Three inflatable fingers in a row share one cover, which also hangs them under a fork. The datum is the fork's underside over the middle finger, with x outward and y along the row. The fork slopes 15° down outward. Fingers stand at y = 0 and ±47.

The fork's two prongs are 20 mm wide at y = ±35, and M5 bolts come through a 6.5 mm slot along each, at (±16, ±35). One push-in fitting with an M5 thread, for a 6 mm tube, stands between the prongs. A plastic plate, 152 x 65 mm, meets the cover at z = -13. It has M3 threads at (±28.5, 0 and ±47), (6, ±71) and (9, ±23.5), and D-shaped recesses, 41.5 x 42 mm. In these lie soft 4 mm flanges, seated at z = -19.5, to be squeezed to 3.2 mm.

Air at 1.2 bar must reach all three fingers. They push outward with 42 N, 72 mm down. Fifty a year, washed down.

One fitting has to feed three fingers, so the cover needs an air passage inside it. A milled one would be drilled from the end and plugged. Printed in PA12, a 5 mm gallery simply ends over the outer fingers, with a 10 mm chamber down into each. An epoxy dip closes the pores.

The cover is a 7 mm deck with a pad 6 mm higher, which meets the prongs and gives the four flanged M5 inserts their depth. The fitting stands on a low boss in the open middle, where its collar can be reached.

Under the deck, three pilots reach to z = -16.3 and leave each flange 3.2 mm. Spigots below them back the fingers' mouths. Nylon would bow off the flanges between rim screws, so the two screws at x = 9 matter: they pull in the webs between the fingers, with 2.7 mm of wall left to the gallery. Screw holes are 3.6 mm, as two long prints never match exactly. Notches drain the three counterbores along the outer long side. The two at the ends would hold wash water 3.5 mm deep, and the two beside the gallery 9.5 mm, so a longer notch runs from each straight outward, down the slope to the cover's edge. It leaves 3.5 mm of deck, as under the screw heads. The three notches along the inner side open uphill, and their counterbores would hold water 2 mm deep; a notch down the slope from there would cut into the air chambers. So these three, with their notches, are filled flush with silicone sealant once their screws are tight, before the cover goes under the fork. Changing a finger means cutting the sealant out and filling them again.

The model, in FreeCAD:

```python
"""Front block cap."""

import math
import FreeCAD as App
import Part
from FreeCAD import Vector

PRONG_PITCH = 70
M3 = 3
BOLT_PITCH = 32
NOSE_X, NOSE_R = 4, 13.5
HEEL, HEEL_R, FLANK_R = 13.5, 4.5, 84
PAD_H, CAP_T, SEAL_GAP, RING_T = 6, 7, 1.5, 8
PAD_BLEND = 3
CAP_EDGE = 2.5
LIP_T = 3
FLANGE_T = 4
FLANGE_SQUEEZE = 0.8
RECESS_W, PILOT_PLAY, LEAD_IN = 3, 0.3, 0.5
SPIGOT_L, SPIGOT_LEAD = 6, 1.6
CLAMP_WASHER_T = 0.5
PORT_INSERT_D = 6
PORT_INSERT_L = 6
PORT_D = 4.5
M5_INSERT_D = 7
M5_INSERT_L = 9.5
INSERT_ROOM = 1.5
INSERT_FLANGE_D, INSERT_FLANGE_T = 10, 1  # wider than the slot and flush with the pad: the bolt clamps it to the sheet
CAP_Z = -PAD_H - CAP_T
RING_Z = CAP_Z - SEAL_GAP
FOOT_Z = RING_Z - RING_T
SEAT_Z = FOOT_Z + LIP_T
PILOT_Z = SEAT_Z + FLANGE_T - FLANGE_SQUEEZE
FINGER_PITCH = 47
BLOCK_L, BLOCK_W, BLOCK_OUTER_R, BLOCK_INNER_R = 152, 65, 28, 16
BLOCK_PAD_W, BLOCK_PAD_L, BLOCK_PAD_END, BLOCK_PAD_SIDE, BLOCK_PAD_R = 48, 112, 92, 20, 6
BLOCK_SCREW_X, NOTCH_W, SEAM_EDGE = 28.5, 3.5, 0.4
BLOCK_CLEAR, BLOCK_BORE = 3.6, 7.6  # ISO 273 coarse, and as much room for the washer: two prints stray by 0.5 over this length
BLOCK_GRIP = CAP_T - M3 - CLAMP_WASHER_T  # the heads round the rim lie flush
END_SCREW_X, END_SCREW_Y = 6, 71  # keep the block's ends shut over the outer fingers
WEB_SCREW_X = 9  # one screw between each two fingers, beside the gallery, holds the plate's web up against their flanges
BOSS_D, BOSS_H = 14, 2.5
GALLERY_D, GALLERY_Z, CHAMBER_D, CHAMBER_Z = 5, -8, 10, -5
FACE_X = -14
ROOT_DEPTH = 30.5
FULLNESS = 2.5
FINGER_W = 30
FACE_W = 27
WALL, FLANK_WALL, FACE_WALL = 2, 2.8, 2.2
COVE = 2  # the spigot's flanks curve into its flat side over this width, as the finger's mouth does: no sharp edge starts a tear


def sin(degrees):
    return math.sin(math.radians(degrees))


def cos(degrees):
    return math.cos(math.radians(degrees))


FINGER_ROW = [(0, k * FINGER_PITCH) for k in (-1, 0, 1)]
BLOCK_BOLTS = [(j * BOLT_PITCH / 2, k * PRONG_PITCH / 2) for j in (-1, 1) for k in (-1, 1)]
RIM_SCREWS = [(k * BLOCK_SCREW_X, y) for k in (-1, 1) for _, y in FINGER_ROW]
BLOCK_SCREWS = RIM_SCREWS + [(x, k * y) for x, y in ((END_SCREW_X, END_SCREW_Y), (WEB_SCREW_X, FINGER_PITCH / 2)) for k in (-1, 1)]
FRONT_PORTS = [(0, 0)]


def d_path(grow):
    """The window's outline, grown all round: (x, y, radius of the arc that ends there), anticlockwise from the nose."""
    nose, heel = Vector(NOSE_X, 0, 0), Vector(-HEEL, HEEL, 0)
    a, b, span = FLANK_R - NOSE_R, FLANK_R - HEEL_R, (heel - nose).Length
    turn = App.Rotation(Vector(0, 0, 1), math.degrees(math.acos((a * a + span * span - b * b) / (2 * a * span))))
    centre = nose + turn.multVec((heel - nose).normalize()) * a
    p, q = [centre + (c - centre).normalize() * (FLANK_R + grow) for c in (nose, heel)]
    back, nose_r, flank_r, heel_r = -HEEL - HEEL_R - grow, NOSE_R + grow, FLANK_R + grow, HEEL_R + grow
    return [(p.x, p.y, nose_r), (q.x, q.y, flank_r), (back, HEEL, heel_r), (back, -HEEL, 0),
            (q.x, -q.y, heel_r), (p.x, -p.y, flank_r)]


def outline(path, z):
    edges = []
    for (x0, y0, _), (x1, y1, r) in zip(path[-1:] + path, path):
        start, end = Vector(x0, y0, z), Vector(x1, y1, z)
        if r:
            chord = end - start
            outward = Vector(chord.y, -chord.x, 0).normalize()
            middle = (start + end) * 0.5 + outward * (r - math.sqrt(r * r - chord.Length ** 2 / 4))
            edges.append(Part.Arc(start, middle, end).toShape())
        else:
            edges.append(Part.makeLine(start, end))
    return Part.Face(Part.Wire(edges))


def d_shape(grow, z=0):
    return outline(d_path(grow), z)


def block_shape(width, length, inner_r, outer_r, z=0):
    x, y = width / 2, length / 2
    return outline([(x, outer_r - y, outer_r), (x, y - outer_r, 0), (x - outer_r, y, outer_r), (inner_r - x, y, 0),
                    (-x, y - inner_r, inner_r), (-x, inner_r - y, 0), (inner_r - x, -y, inner_r), (x - outer_r, -y, 0)], z)


def edges_at(shape, z):
    return [e for e in shape.Edges if all(abs(v.Z - z) < 1e-3 for v in e.Vertexes)]


def finger_plug():
    """Under a cap, for each finger: the pilot that squeezes its flange, and the spigot that backs its cuff."""
    pilot = d_shape(RECESS_W - PILOT_PLAY, PILOT_Z).extrude(Vector(0, 0, CAP_Z - PILOT_Z))
    pilot = pilot.makeChamfer(LEAD_IN, edges_at(pilot, PILOT_Z))
    spigot = Part.makeLoft([finger_section(PILOT_Z - down, FACE_WALL + lead, ROOT_DEPTH - WALL - lead, FACE_W - 2 * (FLANK_WALL + lead), FINGER_W - 2 * (FLANK_WALL + lead))
                            for down, lead in ((0, 0), (SPIGOT_L - SPIGOT_LEAD, 0), (SPIGOT_L, SPIGOT_LEAD / 2))], True, True)
    return pilot.fuse(spigot)


def finger_section(z, face, depth, face_w, width, fullness=FULLNESS, cove=COVE):
    """A D across the finger: flat at face, widest a fifth of the way up, and round at depth. Its flanks are tangent to the flat."""
    belly = face + (depth - face) / 5
    side = [(face, face_w / 2 - cove)] + [(belly + (depth - belly) * sin(a) ** (2 / fullness), width / 2 * cos(a) ** (2 / fullness)) for a in (0, 18, 42, 68)]
    points = [Vector(FACE_X + x, y, z) for x, y in side + [(depth, 0)] + [(x, -y) for x, y in reversed(side)]]
    tangent = Vector(0, cove * (0.7 + (belly - face) / 4), 0)  # both ends of the curve run along the flat side
    knots = [-cove / 5, 0.8, 2, 3.2, 4.3, 5.2, 6.1, 7.2, 8.4, 9.6, 10.4 + cove / 5]
    mults = [4] + [1] * (len(knots) - 2) + [4]
    # the poles next to the ends set the tangents; the others are moved until the curve runs through the points
    poles = ([points[0], points[0] + tangent * ((knots[1] - knots[0]) / 3)] + points[1:-1]
             + [points[-1] - tangent * ((knots[-1] - knots[-2]) / 3), points[-1]])
    back = Part.BSplineCurve()
    for _ in range(100):
        back.buildFromPolesMultsKnots(poles, mults, knots, False, 3)
        for i in range(1, len(points) - 1):
            poles[i + 1] = poles[i + 1] + points[i] - back.value(knots[i])
    return Part.Wire([back.toShape(), Part.makeLine(points[-1], points[0])])


def counterbore_hole(x, y, z, radius, bore_radius, bore_depth, depth):
    """A hole down from z, with its counterbore open at the top."""
    hole = Part.makeCylinder(radius, depth, Vector(x, y, z - depth))
    bore = Part.makeCylinder(bore_radius, bore_depth + depth, Vector(x, y, z - bore_depth))
    return hole.fuse(bore)


ports = FRONT_PORTS

cap = block_shape(BLOCK_W, BLOCK_L, BLOCK_INNER_R, BLOCK_OUTER_R, CAP_Z).extrude(Vector(0, 0, CAP_T))
cap = cap.makeFillet(CAP_EDGE, edges_at(cap, -PAD_H))
cap = cap.makeChamfer(SEAM_EDGE, edges_at(cap, CAP_Z))

side = [(BLOCK_PAD_W / 2, BLOCK_PAD_END / 2), (BLOCK_PAD_SIDE / 2, BLOCK_PAD_L / 2)]
end = side + [(-x, y) for x, y in reversed(side)]
corners = [Vector(x, y, -PAD_H) for x, y in end + [(-x, -y) for x, y in end]]
pad = Part.Face(Part.makePolygon(corners + corners[:1])).extrude(Vector(0, 0, PAD_H))
pad = pad.makeFillet(BLOCK_PAD_R, [e for e in pad.Edges if abs(e.CenterOfMass.z + PAD_H / 2) < 1e-3])
cap = cap.fuse(pad).removeSplitter()
pad_foot = [e for e in edges_at(cap, -PAD_H)
            if abs(e.CenterOfMass.x) < BLOCK_PAD_W / 2 + 1 and abs(e.CenterOfMass.y) < BLOCK_PAD_L / 2 + 1]
cap = cap.makeFillet(PAD_BLEND / 2, pad_foot)

plug = finger_plug()
bosses = [Part.makeCylinder(BOSS_D / 2, BOSS_H, Vector(x, y, 0)) for x, y in ports]
plugs = [plug.translated(Vector(x, y, 0)) for x, y in FINGER_ROW]
for shape in bosses + plugs:
    cap = cap.fuse(shape)
cap = cap.removeSplitter()

cuts = [Part.makeCylinder(CHAMBER_D / 2, -FOOT_Z, Vector(x, y, CHAMBER_Z + FOOT_Z)) for x, y in FINGER_ROW]
cuts.append(Part.makeCylinder(GALLERY_D / 2, 2 * FINGER_PITCH, Vector(0, -FINGER_PITCH, GALLERY_Z), Vector(0, 1, 0)))
for x, y in ports:
    cuts.append(counterbore_hole(x, y, BOSS_H, PORT_D / 2, PORT_INSERT_D / 2, PORT_INSERT_L, BOSS_H - GALLERY_Z))
for x, y in BLOCK_BOLTS:
    cuts.append(counterbore_hole(x, y, 0, M5_INSERT_D / 2, INSERT_FLANGE_D / 2, INSERT_FLANGE_T, M5_INSERT_L + INSERT_ROOM))
for x, y in BLOCK_SCREWS:
    cuts.append(counterbore_hole(x, y, 0, BLOCK_CLEAR / 2, BLOCK_BORE / 2, -CAP_Z - BLOCK_GRIP, -FOOT_Z))
for x, y in RIM_SCREWS:
    # drains the counterbore on the outer side; on the inner side it opens uphill, and is filled with sealant
    corner = Vector(math.copysign(BLOCK_W / 2, x) - BLOCK_BORE / 2, y - NOTCH_W / 2, CAP_Z + BLOCK_GRIP)
    cuts.append(Part.makeBox(BLOCK_BORE, NOTCH_W, CAP_T, corner))
for x, y in BLOCK_SCREWS[len(RIM_SCREWS):]:
    # drains the end and web counterbores down the slope, and is open at the top
    cuts.append(Part.makeBox(BLOCK_W / 2, NOTCH_W, -CAP_Z, Vector(x, y - NOTCH_W / 2, CAP_Z + BLOCK_GRIP)))
for shape in cuts:
    cap = cap.cut(shape)

result = cap.removeSplitter()
Part.show(result)
```
